- Purpose: widen the seat of a drone's motor beyond its 25 mm square arm, one piece on each side.
- It butts against the arm's side, 12.5 mm from the arm's middle, which is the datum. Its top and bottom are level with the arm's.
- The motor plate lies on top and reaches 48.4 mm out. One M4 bolt passes down through plate and stub at 40 mm.
- A cleat in the outboard corner takes a 3.2 mm rivet at 25.5 mm, at mid-height.
- A soft cap with a 25 mm square pocket covers the last 28 mm of the free end, and must stay clear of the motor plate.
- The bolt carries a quarter of the motor's 61 N lift, and shares its 1.25 N m torque.
- 80 a year, for left and right sides alike.

The stub has to match the arm's height exactly, or the motor plate will rock. The surest way is to cut it from the same kind of tube: 25 mm square 6063-T6 with a 0.8 mm wall, sawn square.

The load is small, about 15 N of lift at the bolt, so the shape follows the neighbours. It runs from 12.5 to 84 mm, a length of 71.5 mm. The cap then starts at 56 mm, which leaves 7.6 mm to the motor plate's corner.

The bolt hole is 4.5 mm, opened to 6.1 mm in one wall for a sleeve that keeps the bolt from crushing the tube. One side wall has a 3.3 mm hole for the cleat's rivet.

That is the only side hole. Turned over end for end about the arm, the same piece serves the other side with its rivet still outboard, so one drilling jig makes all of them.

The part in OpenSCAD (millimetres):

```openscad
// Cross stub.

$fn = 96;

TUBE = 25;
TUBE_R = 1;
WALL = 0.8;  // of the square tube
SLEEVE_HOLE = 6.1;
M4_HOLE = 4.5;
RIVET_HOLE = 3.3;
STUB_END = 84;
CLEAT_RIVET = 13;
SEAT_BOLT_R = 40;
eps = 0.01;

// A hole along +z from the origin, overlapping at both ends.
module bore(d, depth) {
    translate([0, 0, -eps])
        cylinder(d = d, h = depth + 2 * eps);
}

// Bolt hole through a tube along +z; the first wall is opened up for the sleeve.
module sleeved(size = TUBE) {
    translate([0, 0, -size / 2]) {
        bore(M4_HOLE, size);
        bore(SLEEVE_HOLE, WALL);
    }
}

module stub_bores() {
    translate([SEAT_BOLT_R, 0, 0])
        rotate([180, 0, 0])
            sleeved();
    translate([TUBE / 2 + CLEAT_RIVET, -TUBE / 2, 0])
        rotate([-90, 0, 0])
            bore(RIVET_HOLE, WALL);
}

module tube_section(size) {
    difference() {
        offset(r = TUBE_R)
            square(size - 2 * TUBE_R, center = true);
        square(size - 2 * WALL, center = true);
    }
}

module stub() {
    difference() {
        translate([TUBE / 2, 0, 0])
            rotate([90, 0, 90])
                linear_extrude(height = STUB_END - TUBE / 2)
                    tube_section(TUBE);
        stub_bores();
    }
}

stub();
```
